- One pole of the charging contacts at the back of a robot, which drives up to a wall dock by itself.
- The dock's contact presses straight on. The robot may park 30 mm to either side of it.
- The other pole lies 28 mm above or below, centre to centre.
- The part sits on a flat insulating wall 3 mm thick. M3 × 8 screws come through this wall from behind, 24 mm either side of the middle.
- In the middle the wall has a window of 20 × 8 mm. Through it a ring terminal 0.8 mm thick reaches the part's back, with an M3 × 6 screw.
- Current: 4 A at 29.2 V, for hours.
- Thousands of dockings; damp air and cleaning water.
- 2,000 a year.

Parking error sets the length. A 90 mm bar with 6 mm corner radii has a flat face of 78 mm, 39 mm to either side of the middle. The dock's contact presses straight on, so at 30 mm off the middle one up to 18 mm wide still lands wholly on the flat. The radii only take the sharp corners off the bar's ends.

Brass C260 conducts well and takes small threads; nickel plating keeps the face from tarnishing. The outline is cut from 10 mm plate, with no tool to pay for. At 10 mm high the bar leaves 18 mm of air to the other pole.

All three M3 threads come from behind, so the contact face stays whole. They are 6 mm deep for screws that reach 5 to 5.2 mm in, and the drill's point stops 1.7 mm short of the face. The outer two hold the bar. The middle one clamps the terminal directly, metal on metal, so no plastic can creep and loosen the joint.

The part in CadQuery (millimetres):

```python
"""Charging bar."""

import math
import cadquery as cq

PITCH = {3: 0.5, 4: 0.7, 5: 0.8, 6: 1}
CONTACT = (90, 10, 10)
CONTACT_SCREWS = (-24, 24)
CONTACT_THREAD = 6


def slope(degrees):
    return math.tan(math.radians(degrees))


def tapped(size, depth):
    """A blind thread, with the core hole and the drill's point under it."""
    core, deep = size - PITCH[size], depth + 3 * PITCH[size]
    return (
        cq.Workplane("XY")
        .polyline([
            (0, 0),
            (size / 2, 0),
            (size / 2, depth),
            (core / 2, depth),
            (core / 2, deep),
            (0, deep + core / 2 / slope(59)),
        ])
        .close()
        .revolve(360, (0, 0), (0, 1))
    )


def make_charging_bar():
    """The outer threads hold it; the middle one clamps its lug, metal on metal."""
    length, depth, height = CONTACT
    part = (
        cq.Workplane("XY")
        .box(length, depth, height, centered=(True, False, True))
        .edges("|Z and >Y")
        .fillet(6)
    )
    for x in (0, *CONTACT_SCREWS):
        part = part.cut(tapped(3, CONTACT_THREAD).translate((x, 0, 0)))
    return part


result = make_charging_bar()
```
